A wind-up robot has a radar dish on its head that a finger can turn. This part joins the dish to the pivot in the head. The datum is the top of the head's dome, on the upright pivot axis.

- Lower seat: a brass eyelet with a 2.07 mm bore, upright, from 1.25 mm below the datum to 1.1 mm above. It turns in the dome.
- Upper seat: the dish's brass eyelet, bore 2.07 mm and 2.0 mm long. Its front end is 9.3 mm forward of the datum and 6.7 mm above it. The bore points forward, 18 degrees above level.
- The part must not turn or pull out in either eyelet.
- A finger may push the dish with 5 N, up to 17 mm from the pivot, without a lasting bend.
- Indoor use, in full view.
- 50,000 a year.

The two bores stand 72 degrees apart, so one bent wire can join them without any other piece. I use 2.1 mm C10C wire, 0.03 mm tight in both eyelets. At 5 N and 17 mm it sees 85 / 0.909 = 94 MPa, which soft steel bears, and soft steel can also be peened.

The wire stays straight for 1.5 mm above the dome, so the bend starts 0.4 mm clear of the lower eyelet. It then turns through 72 degrees at 3 mm radius on its centre line and runs straight for 7.6 mm, of which the dish's eyelet takes the last 2.0 mm.

Both ends are peened over their eyelets into heads 2.8 mm across and 0.4 mm high. These stop the wire pulling out, and the tight fit stops it turning. Plating covers the visible steel.

CAD program (CadQuery, mm):

```python
"""Stem. Rises from the top of the dome at z = 0 and bends forward."""

from math import cos, radians, sin
import cadquery as cq

TIN = 0.25
STEM_D = 2.1
STEM_HEAD_D, STEM_HEAD_H = 2.8, 0.4  # peened at both ends
STEM_RISE, STEM_R, STEM_BEND, STEM_REACH = 1.5, 3.0, 72.0, 7.6
EYELET_LIP_H = 0.5
WASHER_H = 0.5


def polar(r, angle, centre=(0, 0)):
    return centre[0] + r * cos(radians(angle)), centre[1] + r * sin(radians(angle))


STEM_FOOT = TIN + WASHER_H + EYELET_LIP_H
STEM_KNEE = polar(STEM_R, STEM_BEND, (-STEM_R, STEM_RISE))
STEM_END = polar(STEM_REACH, 90 + STEM_BEND, STEM_KNEE)

path = (
    cq.Workplane("YZ")
    .moveTo(0, -STEM_FOOT)
    .lineTo(0, STEM_RISE)
    .threePointArc(polar(STEM_R, STEM_BEND / 2, (-STEM_R, STEM_RISE)), STEM_KNEE)
    .lineTo(*STEM_END)
)
shank = cq.Workplane("XY", origin=(0, 0, -STEM_FOOT)).circle(STEM_D / 2).sweep(path)

head = (
    cq.Workplane("XY")
    .circle(STEM_HEAD_D / 2)
    .extrude(STEM_HEAD_H)
    .faces(">Z")
    .edges()
    .fillet(0.6 * STEM_HEAD_H)
)
foot_head = head.rotate((0, 0, 0), (1, 0, 0), 180).translate((0, 0, -STEM_FOOT))
dish_head = head.rotate((0, 0, 0), (1, 0, 0), STEM_BEND).translate((0, *STEM_END))

result = shank.union(foot_head).union(dish_head)
```
